For a controller's foot on 35 mm top-hat rail we need the sliding piece that locks it: it snaps over the rail flange when pushed on, and is released by a finger. 3,000 a year.

Origin at the rail's middle, x across the rail, z away from the panel. The flange's edge is at x = 17.5. It is 1 mm thick, with its rear face at z = 3.5.

The foot's track is 25.8 mm wide, with its floor at z = 1.6 and the controller as ceiling at z = 7.5. It runs from x = 20.5 to an open end at x = 75, and its floor meets the walls in 0.8 mm fillets. Ahead of it, a slot 16.8 mm wide leads to the flange; this slot is open toward the panel and also cuts through the track's floor, as far as x = 25.1. A 7 mm post at x = 70.5 stands in the track and may serve as a stop; travel is 5 mm.

A spring, 5.4 mm in diameter, pushes toward the rail from a fixed seat at x = 60 with about 12 N, and needs a face at x = 36. The latch must hold when someone pulls on a plug with 30 N.

The latch slides on plastic and is worked by hand, so acetal suits it: low friction, springy and easily moulded.

The nose is 16 mm wide, with its tip 0.2 mm below the flange. Its upper face is a 12 degree wedge, so the spring draws the foot tight with the nose 0.2 / tan 12° = 0.9 mm under the flange. Its underside is a 40 degree ramp. Pushed onto the rail, it rides back by itself and snaps over; the push is estimated at 40 N and has to be tested.

The body is a plate about 2.1 mm thick and 25.2 mm wide. A slot in it houses the spring, which bears on the face at x = 36, and widens round the post. The slot's ends meet the post and limit travel to 5 mm, more than the nose's overlap.

Ribs reach within 0.2 mm of the ceiling, so the latch cannot tip. A finger tab extends 15.5 mm beyond the track. The gate is sunk in a side groove, where its stub cannot rub.

The model, in OpenSCAD:

```openscad
// Rail latch.

$fn = 96;
eps = 0.01;

DRAFT = 1;
ADAPTER_H = 7.5;
LUG_X = 70.5;
RAIL_HOOK_W = 16;
FLOOR_T = 1.6;
LATCH_W = 25.2;
LATCH_TOP = 3.8;
LATCH_TRAVEL = 5;
TRACK_X = 20.5;
BOSS_D = 7;
ROOT_FILLET = FLOOR_T / 2;
GATE_GROOVE = [3, 0.4];  // the latch's gate is sunk in its side, wide and deep
// the latch's nose rides over the flange on its ramp and clamps it with its wedge
NOSE_X = [15.6, 19.6];
NOSE_Z = [0.8, 3.3];
NOSE_WEDGE = 12;
NOSE_RAMP = 40;
// the latch's finger tab rises from the first x to the second and ends at the third
TAB_X = [75.5, 79.5, 90.5];
TAB_Z = 4.9;
TAB_T = 2.6;
SPRING_X = 36;
SPRING_L = 24;
SPRING_D = 5.4;

nose = NOSE_X[0];
heel = NOSE_X[1];
sole = NOSE_Z[0];
tip = NOSE_Z[1];
side = LATCH_W / 2;
lane = SPRING_D / 2 + 0.3;
shoulder = TRACK_X + 0.5;
rest = LUG_X + BOSS_D / 2;
pulled = LUG_X - sqrt(pow(BOSS_D / 2, 2) - pow(lane, 2)) - LATCH_TRAVEL;
rise = TAB_X[0];
level = TAB_X[1];
end = TAB_X[2];
low = FLOOR_T + 0.05;
top = TAB_Z + TAB_T;
rib_h = ADAPTER_H - LATCH_TOP - 0.2;

// The whole outline from its half at positive y.
function mirrored(half) =
    concat(half, [for (i = [len(half) - 1 : -1 : 0]) [half[i][0], -half[i][1]]]);

// The latch from the side, in x and z.
module profile() {
    polygon([
        [nose, tip - 0.2],
        [nose + (tip - 0.2 - sole) / tan(NOSE_RAMP), sole],
        [heel, sole],
        [heel + 0.2, low],
        [rise + 2, low],
        [level + 1.5, TAB_Z],
        [end + 1, TAB_Z],
        [end + 1, top],
        // the upper face: the crank to the finger tab, and the nose's wedge
        [level, top],
        [rise, LATCH_TOP],
        [nose + (LATCH_TOP - tip) / tan(NOSE_WEDGE), LATCH_TOP],
        [nose, tip]
    ]);
}

// The latch from above.
module plan() {
    polygon(mirrored([
        [nose - 1, RAIL_HOOK_W / 2],
        [shoulder, RAIL_HOOK_W / 2],
        [shoulder, side],
        [rise, side],
        [level + 2, 8.5]
    ]));
    // the finger tab, its flanks carried on into the body so that only its free corners are round
    neck = [level + 2, 8.5];
    ear = [end - 2.5, 13];
    offset(r = 2.5) offset(delta = -2.5)
        polygon(mirrored([2 * neck - ear, ear, [end, 8]]));
}

// A drafted block on the upper face, from x0 to x1 and centred on y = 0.
module rib(x0, x1, width) {
    size = [x1 - x0, width];
    foot = size + 2 * eps * tan(DRAFT) * [1, 1];
    crest = size - 2 * rib_h * tan(DRAFT) * [1, 1];
    translate([(x0 + x1) / 2, 0, LATCH_TOP - eps])
        linear_extrude(rib_h + eps, scale = [crest[0] / foot[0], crest[1] / foot[1]])
            square(foot, center = true);
}

// The drafted inside of the spring's holder, open at its far end.
module spring_pocket() {
    h = top - LATCH_TOP;
    hull()
        for (x = [SPRING_X, SPRING_X + SPRING_L + 1], y = [-lane, lane])
            translate([x, y, LATCH_TOP])
                cylinder(h = h, r1 = 0, r2 = h * tan(DRAFT));
}

module body() {
    difference() {
        intersection() {
            rotate([90, 0, 0])
                linear_extrude(2 * (side + 1), center = true) profile();
            linear_extrude(top + 1) plan();
        }

        // clears the corners of the track
        for (way = [0, 1])
            mirror([0, way, 0])
                translate([shoulder - eps, 0, 0])
                    rotate([90, 0, 90])
                        linear_extrude(level - shoulder)
                            polygon([
                                [side - ROOT_FILLET - eps, low - eps],
                                [side + eps, low - eps],
                                [side + eps, low + ROOT_FILLET + eps]
                            ]);

        // the gate's groove
        translate([SPRING_X - GATE_GROOVE[0] / 2, side - GATE_GROOVE[1], 0])
            cube([GATE_GROOVE[0], 2 * GATE_GROOVE[1], top]);
    }
}

difference() {
    union() {
        body();
        // ribs fill the track, carry the finger tab and hold the spring
        for (way = [-1, 1])
            translate([0, way * 7.5, 0])
                rib(shoulder + 0.5, level, 1.4);
        rib(SPRING_X - 1.6, SPRING_X + SPRING_L, 2 * (lane + 1.4));
    }

    // the lane of the spring and the boss
    linear_extrude(top)
        polygon(mirrored([
            [SPRING_X, lane],
            [pulled, lane],
            [pulled, BOSS_D / 2 + 0.3],
            [rest, BOSS_D / 2 + 0.3]
        ]));
    spring_pocket();
}
```
